A robot's elbow motor, with a peak of 10 N m both ways, drives a keyed pinion that must be clamped against the shaft's shoulder (Ø16 to Ø22), so that friction and not the key takes the reversals; this part passes the clamping force to the pinion. Taking the pinion's end face as zero, that face is the floor of a Ø21 recess, the Ø16 shaft ends 0.5 mm behind it with an M5 thread, and a still reducer face lies 8.5 mm ahead. An M5 screw of class 12.9, with a head 8.5 mm across and 5 mm high, pulls with 10.5 kN; the part turns in grease at 3,000 rpm, and 300 are made a year.

At 10.5 kN the shoulder holds 10.5 × 0.12 × 9.5 = 12 N m by friction, more than the motor's 10.

The part is a disc of Ø20 × 6 mm, which enters the recess with 0.5 mm all round and bears on the pinion alone. With the screw's head on top, the stack would be 11 mm high and hit the reducer. So the head sits 4 mm deep in a Ø9 counterbore, and 1.5 mm stay free.

That leaves a 2 mm web under the head. It sees 10,500 / (π × 9 × 2) = 186 MPa in shear, and about 300 MPa of pressure under the head. Hence 42CrMo4, turned, drilled, then hardened and tempered; soft steel would settle and lose the clamping force.

The part in CadQuery (millimetres):

```python
"""Small pinion washer."""

import cadquery as cq

EDGE = 0.4  # turned edges
d, t, web, hole, sink = 20, 6, 2, 5.3, 9  # it clamps a pinion against its motor's shoulder

result = (
    cq.Workplane("XY")
    .circle(d / 2)
    .extrude(t)
    .edges("%CIRCLE")
    .chamfer(EDGE)
    .faces(">Z")
    .workplane(origin=(0, 0, t))
    .cboreHole(hole, sink, t - web)
)
```
